Insulating carrier for 19 spring probes under a robot's wrist; they touch fixed contacts on each tool. Datum: lower face of the aluminium housing it seats against, z up; mm.

- Housing: 26 bore upward, widened to 28 for the first 2 for an O-ring 25 x 1.5. An M2.5 screw tip enters from the rear at z +4.3 and must key and hold the part.
- Probes: 2.4 knurl, 2.8 collar 0.5 thick, barrel 10 long above the collar's seat, tip 2.5 below that seat, 2 travel.
- Fixed contacts: 1.5 across, tips at z -9.3 when coupled, rows of 3, 4, 5, 4, 3 at 4.5 pitch. They should press each probe in by 1.2.
- Opposite face at z -13.5. A V-ring, 22 bore when free and 6 wide when coupled, seals against it.
- Uncoupled, nothing should knock the probe tips.
- 24 V, 3 A each; splash. 800 a year.

Glass-filled PBT, injection moulded, gives all 19 insulated holes in one shot, and the mould is small.

The contact height fixes the probes. Pressing them in by 1.2 puts their free tips at z -10.5 and their collars' seat at z -8. The face is at z -11.5, so each tip lies 1 mm inside a 3 mm well, and the fixed contact enters to meet it. Above the well a 2.2 mm hole grips the knurl.

The nose is 24 mm across, which stretches the 22 mm V-ring to hold it. A 30 mm shoulder at z -7.5 backs the ring and leaves the 6 mm it needs.

Upward, a 25.7 mm spigot 7.2 long carries the O-ring. It is hollowed to 21.6 mm for the solder cups, with walls of 1.7 to 2 mm. A side pin moulds the 2.6 mm key hole. Draft is 1°, and the mould parts at the seat.

The part in OpenSCAD (millimetres):

```openscad
// Master block, the carrier for the probes.
// Here z = 0 lies 7 below the housing's lower face: take 7 off for the brief's z.

$fn = 96;
eps = 0.01;

FLOOR_R = 0.5;
MASTER_MODULE_Z = [7, 45];
CAVITY_D = 26;
KEY_HOLE_D = 2.6;
KEY_HEIGHT = 4.3;
BLOCK_D = 30;
BLOCK_NOSE_D = 24;
BLOCK_SHOULDER_Z = -0.5;
BLOCK_FACE_Z = -4.5;
BLOCK_SPIGOT_D = 25.7;
BLOCK_SPIGOT_H = 7.2;
BLOCK_HOLLOW_D = 21.6;
DRAFT = 1;
MASTER_PLATE = 5.7;
CONTACT_PITCH = 4.5;
CONTACT_D = 2.2;
PROBE_WELL_D = 3;
PROBE_Z = -1;
MASTER_KEY_Z = MASTER_MODULE_Z[0] + KEY_HEIGHT;

// What a moulded diameter changes by over this height.
function drafted(height) = 2 * height * tan(DRAFT);

CONTACTS = [for (row = [-2:2], k = [0:4 - abs(row)])
    [CONTACT_PITCH * (k - (4 - abs(row)) / 2), CONTACT_PITCH * row * sin(60)]];

seat = MASTER_MODULE_Z[0];
floor_z = BLOCK_FACE_Z + MASTER_PLATE;
end = seat + BLOCK_SPIGOT_H;

// A hole down from the origin, open at the top.
module drill(d, depth) {
    translate([0, 0, -depth])
        cylinder(d = d, h = depth + eps);
}

// The fillet between the hollow's drafted wall and its floor, from the wall down.
fillet_x = BLOCK_HOLLOW_D / 2 - FLOOR_R / tan((90 + DRAFT) / 2);
fillet_steps = 16;
floor_fillet = [for (i = [0:fillet_steps])
    let (a = -DRAFT - i * (90 - DRAFT) / fillet_steps)
    [fillet_x + FLOOR_R * cos(a), floor_z + FLOOR_R + FLOOR_R * sin(a)]];

module body() {
    rotate_extrude($fn = 192)
        polygon(concat(
            [
                [0, BLOCK_FACE_Z],
                [BLOCK_NOSE_D / 2, BLOCK_FACE_Z],
                [(BLOCK_NOSE_D + drafted(BLOCK_SHOULDER_Z - BLOCK_FACE_Z)) / 2, BLOCK_SHOULDER_Z],
                [(BLOCK_D - drafted(seat - BLOCK_SHOULDER_Z)) / 2, BLOCK_SHOULDER_Z],
                [BLOCK_D / 2, seat],
                [BLOCK_SPIGOT_D / 2, seat],
                [(BLOCK_SPIGOT_D - drafted(BLOCK_SPIGOT_H)) / 2, end],
                [(BLOCK_HOLLOW_D + drafted(end - floor_z)) / 2, end]
            ],
            floor_fillet,
            [[0, floor_z]]
        ));
}

difference() {
    body();

    for (p = CONTACTS) {
        translate([p[0], p[1], floor_z])
            drill(CONTACT_D, MASTER_PLATE);
        translate([p[0], p[1], BLOCK_FACE_Z])
            rotate([180, 0, 0])
                drill(PROBE_WELL_D, PROBE_Z - BLOCK_FACE_Z);
    }

    translate([0, CAVITY_D / 2, MASTER_KEY_Z])
        rotate([-90, 0, 0])
            drill(KEY_HOLE_D, CAVITY_D / 2);
}
```
